Design the body of one block of a folding magnetic cube. Datum: middle of the block's long outer side, x along it, z toward the cube's centre. The block's corners are (±42.4, 0, 0), (0, 42.4, 0) and (0, 0, 30). Neighbouring blocks lie beyond the three inner planes; leave 0.2 mm inside each for stuck-on films, and 0.18 mm on the outer face for tape and film.

An ABS lid, 1.3 mm thick, closes the outer face for good. It spans z = 0.18 to 1.48 and ends 3.2 mm from both short sides and 0.45 mm from the long one.

Two 8 × 3 mm disc magnets lie flat behind the planes through the short sides, centred 27 mm up from them, outer faces 1.2 mm inside the plane. The lid backs them and carries a 6 mm disc behind the middle of the long side; its top, at z = 7.48, must not lift. A 100 N thumb presses the lid. No magnet may ever escape. We need 3.6 million a year.

ABS, like the lid, so the two can be welded ultrasonically. At 3.6 million a year it is injection moulded in a mould without slides, so everything inside must draw toward the open face.

Walls are 1.2 mm. Under the hinge magnets 1.0 mm is left, since the discs must sit 1.2 mm from the plane and the films take 0.2 mm. Each disc lies in a collared well 8.2 mm wide, which gives 0.1 mm a side. The well's open side slopes at 48°, so the core can leave a wall that leans at 45°.

The long side's wall stands parallel to the z axis: in a mould that opens along z, neither its inner nor its outer face has any draft over some 26 mm. The mould's draw is therefore turned 1° off the z axis, so that the core moves away from that wall as it leaves. This gives both faces 1°, and takes only 0.7° of the 3° that the wells' slopes have in hand.

A rib on the long side's wall ends at z = 7.68, 0.2 mm above the third disc, and keeps it down.

The lid drops into a rebate 3 mm from the short sides, onto a 1.2 mm ledge that takes the weld and the thumb's load. The rebate is open at the long side, where the lid rests on the wall itself. Outer edges have 0.25 mm radii and the tips are blunted, as feather edges fill badly. The apex is cut flat at z = 28 for the gate.

The part in FreeCAD (millimetres):

```python
"""Shell."""

import FreeCAD as App
import Part
from FreeCAD import Vector
from math import hypot, radians, sqrt, tan

EDGE = 60
HALF = EDGE / 2
SLANT = EDGE / sqrt(2)  # half a seam; also from a hinge to the cube's centre
FILM = 0.1
TAPE = 0.08
SKIN = TAPE + FILM
SET_BACK = 0.2  # of an inner wall from the plane between two blocks
WALL, LID_T = 1.2, 1.3
EDGE_R = 0.25
INSIDE_R = 0.5
TIP_R, TIP_Y, TIP_DRAFT = 39.8, 1.1, 5  # the cone that blunts a block's three outer tips
APEX_Z = 28  # flat for the gate
LEDGE_Z = SKIN + LID_T
REBATE, LEDGE_W = 3, 1.3  # from a cube's edge, and the ledge inside it
LID_R = 0.8
# The mould draws 1 degree off the z axis: the core leaves toward -z and slightly +y, away from the seam wall
DRAFT = 4  # rebate, lid and wells
RIB, RIB_DRAFT = 0.95, 0.5  # at the end nearest the lid
MAGNET_D = 8
SEAM_MAGNET_D = 6
MAGNET_PLAY = 0.2
SEAT_D, SEAT_H = MAGNET_D + MAGNET_PLAY, 1.8  # well for a stock 8 mm disc magnet
COLLAR = (1.2, 1.0)  # round the well, at its foot and top
POCKET = 0.2  # sinks the hinge magnets into the wall, closer to those of the neighbouring blocks
POCKET_SLOPE = 48  # lets the core draw from a wall at 45 degrees
HINGE_MAGNET = 27  # up an inner wall from its hinge
STOP_H = 2  # off the seam wall
HINGE_WALLS = [
    App.Placement(
        Vector(s * SLANT / 2, SLANT / 2, 0),
        App.Rotation(Vector(1, -s, 0), Vector(-s, -1, sqrt(2)), Vector(-s, -1, -sqrt(2)), "ZXY"),
    )
    for s in (1, -1)
]
HINGE_SEATS = [
    wall * App.Placement(Vector(0, HINGE_MAGNET, SET_BACK + WALL - POCKET), App.Rotation())
    for wall in HINGE_WALLS
]


def triangle(half_base, height, from_base, from_sides):
    """Corners (x, y) of an isosceles triangle on the x axis, with its sides drawn in."""
    tip = height - from_sides * hypot(half_base, height) / half_base
    x = (tip - from_base) * half_base / height
    return [(-x, from_base), (x, from_base), (0, tip)]


def lid_outline(from_seam, from_edges, z, radius=LID_R):
    corners = [Vector(x, y, z) for x, y in triangle(SLANT, SLANT, from_seam + radius, from_edges + radius)]
    core = Part.Face(Part.makePolygon([*corners, corners[0]]))
    return core.makeOffset2D(radius).OuterWire


def lid_prism(from_seam, from_edges, z):
    """Lid outline raised by the lid's thickness, narrowing with the draft."""
    drawn_in = LID_T * tan(radians(DRAFT))
    foot = lid_outline(from_seam, from_edges, z)
    top = lid_outline(from_seam + drawn_in, from_edges + drawn_in, z + LID_T, LID_R - drawn_in)
    return Part.makeLoft([foot, top], True)


def tetrahedron(inset, radius):
    """A block with its three inner walls drawn in and its edges rounded."""
    reach = SLANT - 2 * inset
    y = reach - sqrt(2) * SKIN
    left = Vector(inset - y, inset, SKIN)
    right = Vector(y - inset, inset, SKIN)
    hinge = Vector(0, y, SKIN)
    apex = Vector(0, inset, (reach - inset) / sqrt(2))
    faces = [
        Part.Face(Part.makePolygon([*corners, corners[0]]))
        for corners in (
            (left, hinge, right),
            (left, right, apex),
            (right, hinge, apex),
            (hinge, left, apex),
        )
    ]
    block = Part.makeSolid(Part.makeShell(faces))
    return block.makeFillet(radius, block.Edges)


def shell_outside():
    tips = Part.makeCone(TIP_R, TIP_R - APEX_Z * tan(radians(TIP_DRAFT)), APEX_Z)
    tips.Placement = App.Placement(Vector(0, TIP_Y, 0), App.Rotation(Vector(0, 0, 1), -90))
    return tetrahedron(SET_BACK, EDGE_R).common(tips)


def slot(length, diameter, y, z):
    """Outline of a slot along y, centred on (0, y, z)."""
    r = diameter / 2
    low = y - (length - diameter) / 2
    high = y + (length - diameter) / 2
    a, b = Vector(-r, low, z), Vector(-r, high, z)
    c, d = Vector(r, high, z), Vector(r, low, z)
    return Part.Wire([
        Part.LineSegment(a, b).toShape(),
        Part.Arc(b, Vector(0, high + r, z), c).toShape(),
        Part.LineSegment(c, d).toShape(),
        Part.Arc(d, Vector(0, low - r, z), a).toShape(),
    ])


def collar(seat):
    """Boss round a hinge magnet; it leans toward the lid, as the core draws."""
    foot, top = (SEAT_D + 2 * thickness for thickness in COLLAR)
    boss = Part.makeLoft([slot(RIB + foot, foot, 0, 0), slot(RIB + top, top, -SEAT_H, SEAT_H)], True)
    boss.Placement = seat
    return boss


def pocket(seat):
    """Well for a magnet in a sloping wall; the only way out of it is toward the lid."""
    ramp = SEAT_H * tan(radians(POCKET_SLOPE))
    top = SEAT_D + 2 * SEAT_H * tan(radians(DRAFT))
    well = Part.makeLoft(
        [
            slot(MAGNET_PLAY / 2 + SEAT_D, SEAT_D, 0, 0),
            slot(ramp + MAGNET_PLAY / 2 + top, top, -ramp / 2, SEAT_H),
        ],
        True,
    )
    well.Placement = seat
    return well


stop_z = LEDGE_Z + SEAM_MAGNET_D + MAGNET_PLAY
spread = RIB / 2 + (HALF - stop_z) * tan(radians(RIB_DRAFT))

# the ledge that the lid is welded to; above it the sloping walls are already inside the opening
opening = lid_prism(-WALL, REBATE + LEDGE_W, LEDGE_Z)
ledge = Part.makeBox(2 * EDGE, EDGE, LEDGE_Z + LID_T, Vector(-EDGE, SET_BACK, 0)).cut(opening)
hollow = tetrahedron(SET_BACK + WALL, INSIDE_R).cut(ledge)

# the two discs repel each other onto the floors of their wells
for seat in HINGE_SEATS:
    hollow = hollow.cut(collar(seat)).fuse(pocket(seat))

# rib that shuts the seam magnet in the lid's jaws
stop_corners = [
    Vector(x, SET_BACK + WALL, z)
    for x, z in ((-RIB / 2, stop_z), (RIB / 2, stop_z), (spread, HALF), (-spread, HALF))
]
stop = Part.Face(Part.makePolygon([*stop_corners, stop_corners[0]])).extrude(Vector(0, STOP_H, 0))
hollow = hollow.cut(stop)

# the lid's rebate, open at the seam
rebate = lid_prism(-WALL, REBATE, SKIN)
shell = shell_outside().cut(hollow).cut(rebate)

result = shell
Part.show(result)
```
